Design the cover over the carrier's cooling unit at the bow, without its nose, which is a separate 3 mm steel panel welded in. 40 a year.

x runs aft from amidships, z up from the ground.
- Hull sides: outer faces at ±350 from the centre plane.
- Track covers: top at z 645, from ±352 outward, front end at x -1069. An M8 thread lies below their sheet at x -995, ±374.
- Load deck: starts at x -872, top at z 800.
- Radiator with fans: 580 wide, top at z 782, fans ending at x -1044. They blow 0.24 m³/s aft, which must leave upward.
- Nose: joins the top at x -1149, slopes at 30° from the vertical to its tip at x -1285, z 603, then runs back to the bow at x -1225, z 437.
- Baffle: a separate 3 mm steel sheet across the cover at x -1110, welded in. It shuts the gap round the radiator, so that hot air can't flow back to the nose.

It must lift off after its screws are undone. Branches and hose water will hit it.

At this volume a folded sheet needs no tooling. I laser-cut 3 mm S235, which welds well to the nose and the baffle, and powder coat the three together.

The sheet has a top at z 797, two 45° chamfers of 56 mm, two sides and two feet. That takes six bends, all with a 3 mm inside radius. It is 712 mm wide over its sides, which leaves 3 mm beside the hull. The rear edge stops 4 mm short of the deck.

The feet turn outward on to the track covers, each with one 9 mm hole over the M8 thread, so one screw holds both sheets. Ahead of the track covers the sides reach lower and follow the nose's outline, to close the gap there.

Hot air leaves through 36 slots of 132 x 11 mm in the top, which start just behind the fans. Their 0.051 m² lets 0.24 m³/s out at 4.7 m/s.

CAD program (CadQuery, mm):

```python
"""Cowl. Top, chamfers, sides and feet; the nose is welded in.

Here z = 0 is the outer face of the top, which lies 797 above the ground.
"""

from math import cos, pi, radians, sin, tan
import cadquery as cq

HULL_U = 350
LID_T = 8
BOW_X = -1222
RIM_Z = 634
LID_Z = RIM_Z + LID_T
SKIN_T, SKIN_R, SKIN_GAP = 3, 3, 3
FENDER_Z = LID_Z + SKIN_T
FENDER_X = (-1069, 1124)
BRACKET_X = (-995, *range(-605, 676, 320), 1058)
FOOT_SCREW_U = 374
SKIN_U = HULL_U + SKIN_GAP + SKIN_T
COWL_X, COWL_Z, COWL_CHAMFER = (-1175, -876), 797, 56
NOSE_Z, NOSE_RAKE, NOSE_TUCK, NOSE_R = 603, 30, 20, 60
BROW_R, BROW_LAP = 30, 5  # inner radius with which the nose rounds into the top, and the flat behind it
CROWN_X = COWL_X[0] + SKIN_T * tan(radians(NOSE_RAKE)) + (BROW_R + SKIN_T) * tan(radians(45 - NOSE_RAKE / 2))
NOSE_X = COWL_X[0] - (COWL_Z - SKIN_T - NOSE_Z) * tan(radians(NOSE_RAKE))
LIP_Z = NOSE_Z - (BOW_X - SKIN_T - NOSE_X) / tan(radians(NOSE_TUCK))
COWL_HEM_Z = 520
FOOT_U = 390
VENT = (132, 11)
VENT_PITCH = 17
VENT_ROWS = 9
VENT_Y = (-216, -72, 72, 216)
CLEAR = {3: 3.2, 4: 4.5, 5: 5.5, 6: 6.6, 8: 9, 10: 11, 12: 13, 16: 17, 24: 24.5}


def outline(*points):
    """A sketch through corners (x, y), or (x, y, size) for one that is rounded."""
    corners = [p[:2] for p in points]
    sketch = cq.Sketch().polygon([*corners, corners[0]])
    for x, y, size in (p for p in points if len(p) > 2):
        sketch = sketch.reset().vertices(cq.selectors.NearestToPointSelector((x, y, 0))).fillet(size)
    return sketch.reset()


def panel(plane, t, *points):
    return cq.Workplane(plane).placeSketch(outline(*points)).extrude(t)


def setback(angle, t=SKIN_T, r=SKIN_R):
    """From the outer corner of a bend to where its radius starts."""
    return (r + t) * tan(radians(angle / 2))


def fold(plane, angle, y, x0, x1, t=SKIN_T, r=SKIN_R):
    """Bends the sheet on plane along its line y, from x0 to x1, and gives the bend and the plane of the next panel."""
    hinge = t + r if angle > 0 else -r
    section = cq.Plane(plane.toWorldCoords((x0, y, 0)), plane.xDir, plane.yDir * -1)
    bend = (
        cq.Workplane(section)
        .rect(x1 - x0, t, centered=False)
        .revolve(abs(angle), (0, hinge), (1 if angle > 0 else -1, hinge))
    )
    a = radians(angle)
    offset = (0, y + hinge * sin(a), hinge * (1 - cos(a)))
    return bend, cq.Workplane(plane).transformed(rotate=(angle, 0, 0), offset=offset).plane


ROOF = cq.Plane((0, 0, 0), (1, 0, 0), (0, 0, -1))  # the outer face of a cover, with the sheet below it


back, foot_back, (front, rear) = setback(45), setback(90), COWL_X
nose = lambda z: NOSE_X + (z - NOSE_Z) * tan(radians(NOSE_RAKE))
edge, slant, crease = SKIN_U - COWL_CHAMFER - back, COWL_CHAMFER / sin(pi / 4) - 2 * back, COWL_Z - COWL_CHAMFER - back
seam, knee, notch, sill = CROWN_X + BROW_LAP, nose(crease + back), FENDER_X[0] - SKIN_GAP, FENDER_Z + foot_back

cowl = panel(ROOF, SKIN_T, (seam, 0), (rear, 0), (rear, edge), (seam, edge))
bend, slope = fold(ROOF, 45, edge, seam, rear)
cowl = cowl.union(bend).union(panel(slope, SKIN_T, (front, 0, BROW_R), (rear, 0), (rear, slant), (knee, slant)))

bend, side = fold(slope, 45, slant, knee, rear)
rim = [(knee, crease), (NOSE_X, NOSE_Z, NOSE_R), (BOW_X - SKIN_T, LIP_Z), (BOW_X + 18, LIP_Z), (notch - 60, COWL_HEM_Z, 20), (notch, COWL_HEM_Z, 10),
       (notch, sill + 4, 2), (notch + 6, sill + 4, 2), (notch + 6, sill), (rear, sill), (rear, crease)]
cowl = cowl.union(bend).union(panel(side, SKIN_T, *((x, crease - z, *r) for x, z, *r in rim)))

(bend, foot), toe = fold(side, -90, crease - sill, notch + 6, rear), SKIN_U + SKIN_R
cowl = cowl.union(bend).union(
    panel(foot, SKIN_T, (notch + 6, 0), (rear, 0), (rear, FOOT_U - toe, 6), (notch + 6, FOOT_U - toe, 6))
)
cowl = cowl.cut(
    cq.Workplane(foot).moveTo(BRACKET_X[0], FOOT_SCREW_U - toe).circle(CLEAR[8] / 2).extrude(SKIN_T)
)
cowl = cowl.mirror("XZ", union=True)

# cooling air out
vents = (
    cq.Workplane("XY")
    .pushPoints([(rear - 25 - k * VENT_PITCH, y) for y in VENT_Y for k in range(VENT_ROWS)])
    .slot2D(*VENT, 90)
    .extrude(-SKIN_T)
)

result = cowl.cut(vents)
```
